- Closes one flank of the lift-off hood over a lifter's batteries and hydraulics.
- Positions are x/z in mm: behind the front axle / above the floor.
- Hood top: a folded sheet whose outer line runs through 268/404, 545/574, 880/574 and 1000/440, with bends of about 6 outer radius. The flank lies against its edge.
- Chassis wall: directly behind the flank, top edge at z = 433, but falling under the hood's slope from 326/433 to 270/401 at the front, with M6 threads at x = 345, 660 and 975, z = 421.
- Pull handle: bought, centred at 648/521. Its body is 94 × 50, its M6 screws at ±57 and ±22 from the centre.
- Load: the hood, about 20 kg, lifted by two such handles.
- Hands touch its edges. Rain; 120 a year.

The flank is flat, so it is one laser-cut blank of 2.66 mm DC01 with no bends. Its upper outline follows the hood top's outer line, with 6 mm corners at the two upper bends, so the weld runs along matching edges and can be dressed smooth.

The lower edge is at z = 408. It overlaps the chassis wall by 25 mm, which sheds rain outside the wall and gives the screws something to clamp. Ahead of x = 326, where the wall slopes down, the overlap shrinks, and it ends at x = 282: over the last 5 mm, to the flank's front tip, only the hood top's edge covers the wall, with a slit of about 1.5 mm between them. Their three holes are 7.5 mm for M6, so a hood that has pulled a little in welding still goes on.

A 96 × 52 mm window takes the handle's body with 1 mm all round. The sheet is too thin for a good thread, so four 8.7 mm holes take clinch nuts for the handle's screws. Each handle lifts about 100 N, which the sheet carries easily.

A 0.3 mm chamfer on both faces of the outline protects hands and helps the powder coat hold at the edge.

The part in CadQuery (millimetres):

```python
"""Hood side, drawn lying flat: x is the distance behind the front axle, y the height above the floor, and z runs through the sheet."""

import cadquery as cq

SHEET = 2.66
EDGE_BREAK = 0.3  # on the cut edges that a hand meets, where a piece is too large to tumble
CLINCH_HOLE = 8.7
HOOD_LINE = [(268, 404), (545, 574), (880, 574), (1000, 440)]
HOOD_SEAM = 408
HOOD_SCREWS = [(x, 421) for x in (345, 660, 975)]
HANDLE_AT, HANDLE_SCREWS = (648, 521), [(x, y) for x in (-57, 57) for y in (-22, 22)]


def shifted(points, by):
    return [(x + by[0], y + by[1]) for x, y in points]


def outline(*corners):
    """A polygonal plate; a third number rounds that corner."""
    plate = cq.Workplane("XY").polyline([c[:2] for c in corners]).close().extrude(SHEET)
    for x, y, radius in (c for c in corners if len(c) == 3):
        plate = plate.edges(cq.selectors.NearestToPointSelector((x, y, SHEET / 2))).fillet(radius)
    return plate


handle_opening = (
    cq.Workplane("XY", origin=(*HANDLE_AT, 0))
    .rect(96, 52)
    .extrude(SHEET)
    .edges("|Z")
    .fillet(4)
)

side = (
    outline((HOOD_LINE[0][0] + 7, HOOD_SEAM, 1), (HOOD_LINE[3][0], HOOD_SEAM, 3), HOOD_LINE[3], (*HOOD_LINE[2], 6), (*HOOD_LINE[1], 6))
    .faces("|Z")
    .edges()
    .chamfer(EDGE_BREAK)
    .pushPoints(HOOD_SCREWS)
    .circle(7.5 / 2)
    .cutBlind(SHEET)
    .pushPoints(shifted(HANDLE_SCREWS, HANDLE_AT))
    .circle(CLINCH_HOLE / 2)
    .cutBlind(SHEET)
    .cut(handle_opening)
)

result = side
```
